When the lid of a sample chamber is shut, a button under its front edge holds a sprung rocker down. This keeps a light shutter open and a safety switch pressed. Lifting the lid must release both. Design the button.

- The lid has an M3 threaded insert, 5 mm long, facing down, with at least 9 mm of depth from its mouth.
- With the lid shut, the rocker's treadle lies 30 mm below the insert's mouth. It pushes back with an estimated 1 N at most.
- The treadle tilts by 20 degrees as it rises, and slides along the button's end.
- On its way the button passes a slot in the cover, 6 mm wide and 10 mm long, too narrow for a finger. The lid's hinge is 127 mm behind it.
- Lids and switches vary, so the reach must be adjustable by 1 mm either way and then stay set.
- It is wiped with 70% ethanol.
- 1,000 a year are needed.

The button must reach 30 mm down through a narrow slot, and its length decides when the switch works. I make it a slim pin with a screw thread, so that reach is set by turning: one turn of M3 moves it 0.5 mm.

The stud reaches 6 mm up from the insert's mouth. Screwed out by 1 mm, it still fills the 5 mm insert; screwed in by 1 mm, it stays within the 9 mm of depth. Below the insert's mouth, 4.5 mm of neck leaves room for a lock nut of 2.4 mm at either setting.

The pin is 4 mm across, which leaves 1 mm on each side in the slot. Its end has a 1.5 mm radius, so that it slides on the tilting treadle without digging in.

Stainless steel 303 turns well and stands ethanol without a coating that the treadle could rub off. The part is turned from bar: the stud is threaded first, then the nose is rounded.

The model, in FreeCAD:

```python
"""Shutter button, drawn upside down: z = 0 is the mouth of the lid's insert, and z points down to the treadle. Screwed into the lid, in or out by up to 1 mm until the shut lid works the switch, then locked by its nut."""

import FreeCAD as App
import Part
from FreeCAD import Vector
import math

CELL_Y = -145
ROCKER = Vector(-141, CELL_Y, 190)
SHUTTER_H = 12
SHUTTER_T = 1.5
TREADLE_TOP = SHUTTER_H / 2 + 2 * SHUTTER_T
BUTTON_D = 4
BUTTON_NECK = 4.5
BUTTON_Z = 229

r, top = BUTTON_D / 2, BUTTON_Z - ROCKER.z - TREADLE_TOP
radius = 1.5

# Half profile in the XZ plane, with the rounded top corner as an arc
points = [
    (r - radius, top),
    (0, top),
    (0, -6),
    (1.2, -6),
    (1.5, -5.7),
    (1.5, BUTTON_NECK),
    (r, BUTTON_NECK),
    (r, top - radius),
]
sides = Part.makePolygon([Vector(x, 0, z) for x, z in points])
middle = radius * math.sqrt(0.5)
corner = Part.Arc(
    Vector(r, 0, top - radius),
    Vector(r - radius + middle, 0, top - radius + middle),
    Vector(r - radius, 0, top),
).toShape()
profile = Part.Face(Part.Wire(sides.Edges + [corner]))

result = profile.revolve(Vector(0, 0, 0), Vector(0, 0, 1), 360)
Part.show(result)
```
